- Keeps a loose support rod from sliding out of a bench's two uprights. The user turns the rod to lock or free it, without tools.
- Datum: a point on the rod's axis, 16 mm from its near end. The rod is 15.9 mm thick, of C45 steel; the catch is fixed to it here for good, in a drilled seat up to 6 mm deep.
- The near upright is 34.9 mm square and centred on the rod. Its outer face is 6.5 mm from the datum, towards the rod's middle.
- The far end of the rod stands only 22.5 mm out of the other upright, so the locked rod may slide less than 20 mm.
- Freed, the catch must pass the upright as the rod is drawn out.
- Load: a hard pull by hand, 200 N along the rod.
- 20,000 a year, used indoors.

Turning the rod has to be the whole action, so the catch is one bent wire with no spring or loose part. It leaves the rod outside the upright and runs 60 mm along behind it. There it ends in a finger, 33 mm long to its corner, beyond the inner face.

The long limb lies 26 mm from the rod's axis, which leaves 6 mm behind the upright when the rod is drawn out. Turned about 39°, the finger swings across the inner face. It then stops the rod after 16 mm of slide, with 6.5 mm still standing out of the far upright.

A 200 N pull on the finger bends the 5 mm wire at the rod's surface, about 18 mm from the line of force, to roughly 300 MPa. S235 would bend, so the wire is S355. The bends have an inside radius of 5 mm, one wire diameter. The root sits 6 mm deep in the rod and is welded, then powder coated. C45 hardens and can crack beside a cold weld, so the rod's end is first preheated to about 200 °C.

The model, in FreeCAD:

```python
"""Rod catch."""

import math

import FreeCAD as App
import Part
from FreeCAD import Vector

INCH = 25.4
SLIM = 0.625 * INCH  # the rod's diameter
CATCH_WIRE, CATCH_BEND, CATCH_REACH, CATCH_FINGER = 5, 7.5, 26, 33
CATCH_SPAN = 60
CATCH_DEPTH = 6


def catch_path():
    """Leaves the rod outside the upright and passes behind it; turned down, its finger hooks round the inner face."""
    start = Vector(SLIM / 2 - CATCH_DEPTH, 0, 0)
    bend1_in = Vector(CATCH_REACH - CATCH_BEND, 0, 0)
    bend1_out = Vector(CATCH_REACH, 0, CATCH_BEND)
    bend2_in = Vector(CATCH_REACH, 0, CATCH_SPAN - CATCH_BEND)
    bend2_out = Vector(CATCH_REACH, -CATCH_BEND, CATCH_SPAN)
    end = Vector(CATCH_REACH, -CATCH_FINGER, CATCH_SPAN)
    # how far the middle of a bend lies inside its corner, along each leg
    inset = CATCH_BEND * (1 - math.sqrt(0.5))
    bend1_mid = Vector(CATCH_REACH - inset, 0, inset)
    bend2_mid = Vector(CATCH_REACH, -inset, CATCH_SPAN - inset)
    return Part.Wire(
        [
            Part.LineSegment(start, bend1_in).toShape(),
            Part.Arc(bend1_in, bend1_mid, bend1_out).toShape(),
            Part.LineSegment(bend1_out, bend2_in).toShape(),
            Part.Arc(bend2_in, bend2_mid, bend2_out).toShape(),
            Part.LineSegment(bend2_out, end).toShape(),
        ]
    )


path = catch_path()
d = CATCH_WIRE

profile = Part.Wire(
    Part.makeCircle(d / 2, Vector(SLIM / 2 - CATCH_DEPTH, 0, 0), Vector(1, 0, 0))
)
result = path.makePipeShell([profile], True, False)
Part.show(result)
```
